- Job: keep fingers off a hot, live resistor and let 75 W out by natural draught. IP20: no opening to live parts passes a 12.5 mm ball.
- Datum: panel z = 0, centre line x = 0, base's upper end y = 0, y running down.
- Base: deck 55 wide, z 14 to 15, y 0 to 287. Two noses, 1 thick at x ±27, reach y -9; they bear at z 16 and have shoulders at y -4.
- M4 nut at (-15, 278), its head at z 15.5.
- Inside: element 30 wide, y 17.5 to 184.5, up to z 75, at 200 °C; terminals and wiring, y 185 to 248, up to z 66.
- Cables of 11.5, 7 and 5 mm lie on the deck side by side around x 8, tied at y 263. They stay connected when the cover comes off.
- Space: 120 wide, 110 deep.
- One screwdriver opens it.
- Yearly need: 4,000.

A five-sided box of 1 mm galvanised sheet, punched and folded, does this without dedicated dies. It is 103 wide and reaches z 96, which leaves 20 mm of air over the element.

The draught enters the lower end and leaves at the top, so both end walls are grilles of 10.5 mm squares, safely under the ball's size. Roof and sides have 10 mm squares.

The upper wall's slits sit on the noses. A 52 mm tongue goes 3 mm under the deck with 0.5 mm of play, so this end needs no screw. At the other end one slotted tab lies on the nut.

The cables need 23.5 mm side by side. I cut an arch 28 wide and 13 high, open below, which leaves 26 x 12 inside a 1 mm edge guard. A narrow leg on each side stands on the deck.

Flanges on the end walls lie inside the sides, and a rivet closes each corner. The hole under its head is 4 mm for a 3.2 mm rivet, to take up scatter in the folds.

CAD program (CadQuery, mm):

```python
"""Cover."""

import cadquery as cq

T, BEND_R = 1, 1
CORNER = BEND_R + T
DECK_W, DECK_Z = 55, 15
NOSE_Z = 16
SHOULDER_Y = -4
COVER_NUT_AT = (-15, 278)
COVER_NUT_HEAD = 0.5
M4_HOLE = 4.5
COVER_W, COVER_L, COVER_Y, COVER_Z, SKIRT_Z = 103, 277, SHOULDER_Y - T, 96, 5
COVER_END, COVER_MID = COVER_Y + COVER_L, COVER_Y + COVER_L / 2
BRIDGE = 2.5  # the folds are slotted, and hang by bridges
END_SLOTS, END_SLOT_PITCH, SIDE_SLOTS = 8, 10.7, 13
SIDE_SLOT_PITCH = (COVER_L - 2 * CORNER - BRIDGE) / SIDE_SLOTS
NECK_W = END_SLOTS * END_SLOT_PITCH + BRIDGE
FLANGE_L, FLANGE_Z, FLANGE_GAP = 15, 93, 0.3
WALL_W = COVER_W - 2 * (T + FLANGE_GAP)
CORNER_RIVET_IN, CORNER_RIVET_Z = 8.5, 21.5
FLANGE_HOLE, SIDE_HOLE = 3.3, 4  # the hole under the rivet's head takes up the folds' scatter
CORNER_RIVET_Y = (COVER_Y + CORNER_RIVET_IN, COVER_END - CORNER_RIVET_IN)
GRILLE, GRILLE_PITCH, GRILLE_Z, GRILLE_COLUMNS, FRONT_ROWS, REAR_ROWS = 10.5, 12.5, 78, 7, 5, 4
LOW_ROW_Z = GRILLE_Z - FRONT_ROWS * GRILLE_PITCH
VENT, VENT_PITCH, VENT_Y, VENT_COUNT = 10, 13, 210, 16
TOP_ROWS, SIDE_ROWS, SIDE_VENT_Z = 3, 2, 17
SLIT_W, SLIT_Z, SLIT_LEAD = 3, NOSE_Z, 4.5
TONGUE_W, TONGUE_L, TONGUE_Z, TONGUE_HOLE, TONGUE_LEAD = 52, 8, 12.5, 4.1, 4
REAR_Z, ENTRY_W, ENTRY_Z = 12, 70, 28  # no gap round the base passes a ball of 12.5: IP20
TOE_X, TOE_Z = DECK_W / 2 + 0.3, 14.5  # two toes centre the rear wall on the deck
CABLE_X, CABLE_W, CABLE_R, LEG_W = 8, 28, 5, 3  # the cable arch, between two legs on the deck
TAB_W, TAB_L, TAB_Z, TAB_RELIEF, TAB_SLOT = 13, 12, DECK_Z + COVER_NUT_HEAD, 1.5, 6
TAB_X, TAB_TOP = CABLE_X - (CABLE_W + TAB_W) / 2 - LEG_W - TAB_RELIEF, TAB_Z + CORNER + 0.5


def mirrored(half):
    """A whole outline from its right half."""
    return [*half, *[(-x, y) for x, y in reversed(half)]]


def channel(width, depth, length):
    """Sheet bent to a U along z; its back is on y = 0."""
    inside = (
        cq.Workplane("XY", origin=(0, T, 0))
        .box(width - 2 * T, depth, length, centered=(True, False, False))
        .edges("|Z and <Y").fillet(BEND_R)
    )
    return (
        cq.Workplane("XY")
        .box(width, depth, length, centered=(True, False, False))
        .edges("|Z and <Y").fillet(CORNER)
        .cut(inside)
    )


def angle(width, y, z, end_y, end_z):
    """Sheet bent to an L along x, from its outer corner (y, z) and the ends of its legs."""
    up = 1 if end_z > z else -1
    return (
        cq.Workplane("YZ")
        .moveTo(y, end_z)
        .lineTo(y, z + up * CORNER)
        .tangentArcPoint((y + CORNER, z), relative=False)
        .lineTo(end_y, z)
        .lineTo(end_y, z + up * T)
        .lineTo(y + CORNER, z + up * T)
        .tangentArcPoint((y + T, z + up * CORNER), relative=False)
        .lineTo(y + T, end_z)
        .close()
        .extrude(width / 2, both=True)
    )


def vents(first, rows):
    """Staggered rows of squares: (across, y)."""
    return [(first + row * VENT_PITCH, VENT_Y - (n + row % 2 / 2) * VENT_PITCH)
            for row in range(rows) for n in range(VENT_COUNT - row % 2)]


def flange_slots(low):
    """Heights of the slots in the upright folds of an end wall."""
    count = int((FLANGE_Z - low) / END_SLOT_PITCH)
    return [FLANGE_Z - BRIDGE / 2 - (n + 0.5) * END_SLOT_PITCH for n in range(count)]


def end_wall(low, rows):
    """A grille wall with its top fold and two flanges; its outer face is y = 0."""
    side, slot = (WALL_W - CORNER) / 2, END_SLOT_PITCH - BRIDGE
    top_slots = (
        cq.Workplane("XY", origin=(0, CORNER / 2, COVER_Z - CORNER / 2))
        .rarray(END_SLOT_PITCH, 1, END_SLOTS, 1)
        .box(slot, CORNER, CORNER)
    )
    side_slots = (
        cq.Workplane("XZ", origin=(0, CORNER / 2, 0))
        .pushPoints([(x, z) for x in (-side, side) for z in flange_slots(low)])
        .box(CORNER, slot, CORNER)
    )
    grille = (
        cq.Workplane("XZ", origin=(0, 0, GRILLE_Z - (rows - 1) * GRILLE_PITCH / 2))
        .rarray(GRILLE_PITCH, GRILLE_PITCH, GRILLE_COLUMNS, rows)
        .rect(GRILLE, GRILLE)
        .extrude(-T)
    )
    rivets = (
        cq.Workplane("YZ", origin=(0, CORNER_RIVET_IN, CORNER_RIVET_Z))
        .circle(FLANGE_HOLE / 2)
        .extrude(COVER_W / 2, both=True)
    )
    return (
        channel(WALL_W, FLANGE_L, FLANGE_Z - low)
        .translate((0, 0, low))
        .union(angle(NECK_W, 0, COVER_Z, CORNER + T, FLANGE_Z))
        .cut(top_slots)
        .cut(side_slots)
        .cut(grille)
        .cut(rivets)
    )


def front_wall():
    """Its slits rest on the base's noses, and its tongue hooks under the deck."""
    slit = TONGUE_W / 2 + SLIT_W
    opening = (
        cq.Workplane("XZ")
        .polyline(mirrored([(slit + SLIT_LEAD, SKIRT_Z), (slit, SKIRT_Z + SLIT_LEAD), (slit, SLIT_Z)]))
        .close()
        .extrude(-T)
    )
    tongue = (
        angle(TONGUE_W, 0, TONGUE_Z, TONGUE_L, SLIT_Z)
        .edges("|Z and >Y").chamfer(TONGUE_LEAD)
    )
    low_row = cq.Workplane("XY", origin=(0, 0, LOW_ROW_Z))
    # these run through the tongue's fold
    inner_holes = low_row.rarray(GRILLE_PITCH, 1, 3, 1).box(GRILLE, 2 * TONGUE_HOLE, GRILLE)
    outer_holes = (
        low_row.rarray((GRILLE_COLUMNS - 1) * GRILLE_PITCH, 1, 2, 1)
        .box(GRILLE, 2 * T, GRILLE)
    )
    return (
        end_wall(SKIRT_Z, FRONT_ROWS)
        .cut(opening)
        .union(tongue)
        .cut(inner_holes)
        .cut(outer_holes)
    )


def rear_wall():
    """It stands on the deck on both sides of the cable arch, with a toe beside each wall; its tab is screwed down."""
    legs = (
        cq.Workplane("XZ", origin=(TAB_X - TAB_W / 2, 0, DECK_Z))
        .rect(TAB_W + TAB_RELIEF + CABLE_W + 2 * LEG_W, ENTRY_Z, centered=False)
        .extrude(T)
    )
    entry = (
        cq.Workplane("XZ")
        .polyline(mirrored([(TOE_X, 0), (TOE_X, TOE_Z), (ENTRY_W / 2, TOE_Z), (ENTRY_W / 2, ENTRY_Z)]))
        .close()
        .extrude(T)
        .cut(legs)
    )
    arch = (
        cq.Workplane("XZ", origin=(CABLE_X, 0, 0))
        .rect(CABLE_W, 2 * ENTRY_Z)
        .extrude(T)
        .edges("|Y").fillet(CABLE_R)
    )
    relief = (
        cq.Workplane("XZ", origin=(TAB_X + TAB_RELIEF / 2, 0, 0))
        .rect(TAB_W + TAB_RELIEF, 2 * TAB_TOP)
        .extrude(T)
    )
    tab = angle(TAB_W, -T, TAB_Z, TAB_L, TAB_TOP).translate((TAB_X, 0, 0))
    screw_slot = (
        cq.Workplane("XY", origin=(COVER_NUT_AT[0], COVER_NUT_AT[1] - COVER_END, TAB_Z))
        .slot2D(TAB_SLOT, M4_HOLE, 90)
        .extrude(T)
    )
    return (
        end_wall(REAR_Z, REAR_ROWS)
        .rotate((0, 0, 0), (0, 0, 1), 180)
        .cut(entry)
        .cut(arch)
        .cut(relief)
        .union(tab)
        .cut(screw_slot)
    )


fold_slots = (
    cq.Workplane("XY", origin=(0, COVER_MID, COVER_Z - CORNER / 2))
    .rarray(COVER_W - CORNER, SIDE_SLOT_PITCH, 2, SIDE_SLOTS)
    .box(CORNER, SIDE_SLOT_PITCH - BRIDGE, CORNER)
)
top_vents = (
    cq.Workplane("XY", origin=(0, 0, COVER_Z))
    .pushPoints(vents(-VENT_PITCH, TOP_ROWS))
    .rect(VENT, VENT)
    .extrude(-T)
)
side_vents = (
    cq.Workplane("YZ")
    .pushPoints([(y, z) for z, y in vents(SIDE_VENT_Z, SIDE_ROWS)])
    .rect(VENT, VENT)
    .extrude(COVER_W / 2, both=True)
)
side_holes = (
    cq.Workplane("YZ")
    .pushPoints([(y, CORNER_RIVET_Z) for y in CORNER_RIVET_Y])
    .circle(SIDE_HOLE / 2)
    .extrude(COVER_W / 2, both=True)
)

cover = (
    channel(COVER_W, COVER_Z - SKIRT_Z, COVER_L - 2 * CORNER)
    .rotate((0, 0, 0), (1, 0, 0), -90)
    .translate((0, COVER_Y + CORNER, COVER_Z))
    .cut(fold_slots)
    .cut(top_vents)
    .cut(side_vents)
    .cut(side_holes)
    .union(front_wall().translate((0, COVER_Y, 0)))
    .union(rear_wall().translate((0, COVER_END, 0)))
)

result = cover
```
